The last gear in a robot's wrist turns the hollow tool flange, with 22 N m in steady work and 60 N m at peak, and its backlash shows directly at the tool. It meshes at 90° and 1:1 with a gear of 35 teeth, module 2 at the heel, both apexes at the wrist centre; it sits on the flange's ground shank, 54.06 mm outside and 48 mm inside, whose two flats for set screws lie 45 mm from that centre. Behind it, a bearing's inner ring, 60 to 66 mm across, begins at 54 mm with a 0.5 mm shim before it, and the chamber leaves 73 mm of diameter from 28.5 mm on. It runs in oil; 1,500 a year.

The hoses take the middle, so the gear is a thin ring: 54 mm bore, 65 mm hub, 72 mm over the teeth. The hub's 65 mm back touches only the bearing's inner ring, through the shim that sets the mesh.

There is no wall for a keyway, so a press fit carries the torque. With 0.06 mm of interference between two thin rings, the pressure is about 17 MPa, and over 20 mm it holds 0.12 × 17 × π × 54² × 20/2, or about 185 N m, three times the peak. Two M5 set screws on the flats are a second safeguard.

The teeth are about 7 mm wide at the root. At peak they carry 60/0.0325 = 1.85 kN, about 350 MPa there, which calls for case-hardened 16MnCr5. The blank is turned from tube, the straight teeth are milled to 0.04 mm of backlash, and the bore is ground after hardening.

CAD program (CadQuery, mm):

```python
"""Mitre wheel."""

from math import acos, cos, degrees, pi, radians, sin, tan
import cadquery as cq

SHIM = 0.5  # a laminated shim of 1 is peeled to about this to set the mesh; the wheel is pressed up against it


def half_gap(module, teeth, radius, backlash):
    """Half the angle between two teeth at a radius."""
    slope = acos(min(module * teeth / 2 * cos(radians(20)) / radius, 1))
    return degrees((pi / 2 + backlash) / teeth + tan(slope) - slope - tan(radians(20)) + radians(20))


J6_SHOULDER = 54
MITRE_TOE = 29.2
MITRE_MODULE, MITRE_TEETH, MITRE_ROOT_RADIUS = 2, 35, 0.9
MITRE_HEEL = MITRE_MODULE * MITRE_TEETH / 2
MITRE_BACKLASH = 0.01  # the pair is lapped together after hardening
MITRE_CROWN = [(28.6, 33), (28.6, MITRE_TOE), (31.6, MITRE_TOE), (36, 33.3), (36, 34), (32.5, 37.5)]


def mitre_gap():
    """Half a tooth gap on the back cone, as (across, height over the pitch cone): root, pitch line and beyond the tip."""
    teeth = MITRE_TEETH / cos(radians(45))
    pitch = MITRE_MODULE * teeth / 2
    return [((pitch + h) * sin(radians(half_gap(MITRE_MODULE, teeth, pitch + h, MITRE_BACKLASH))), h) for h in (-1.05 * MITRE_MODULE, 0, 1.2 * MITRE_MODULE)]


def mitre_profile(share=1):
    """A tooth gap's flank, root and other flank, at a share of the way from the apex to the heel."""
    flank = mitre_gap()
    left, right = ([(side * a * share, h * share) for a, h in flank] for side in (-1, 1))
    root = (0, (flank[0][1] - 0.75 * MITRE_ROOT_RADIUS) * share)
    back_cone = cq.Plane(origin=(MITRE_HEEL * share, 0, MITRE_HEEL * share), xDir=(0, 1, 0), normal=(-1, 0, -1))
    return (
        cq.Workplane(back_cone)
        .moveTo(*left[2])
        .threePointArc(left[1], left[0])
        .threePointArc(root, right[0])
        .threePointArc(right[1], right[2])
        .close()
        .val()
    )


def mitre_gaps():
    gap = cq.Solid.makeLoft([mitre_profile(0.78), mitre_profile(1.14)], True)
    axis = cq.Vector(0, 0, 0), cq.Vector(0, 0, 1)
    return cq.Workplane("XY").newObject([gap.rotate(*axis, 360 * k / MITRE_TEETH) for k in range(MITRE_TEETH)])


WHEEL_BACK = J6_SHOULDER - SHIM
MITRE_WHEEL = [(27, 33), *MITRE_CROWN, (32.5, WHEEL_BACK - 0.5), (32, WHEEL_BACK), (27.5, WHEEL_BACK), (27, WHEEL_BACK - 0.5)]
MITRE_SET = 45

wheel = cq.Workplane("XZ").polyline(MITRE_WHEEL).close().revolve(360, (0, 0, 0), (0, 1, 0))

# set screws, M5 through the wall on either side
set_screws = cq.Workplane("YZ").center(0, MITRE_SET).circle(5 / 2).extrude(33, both=True)

result = wheel.cut(set_screws).cut(mitre_gaps())
```
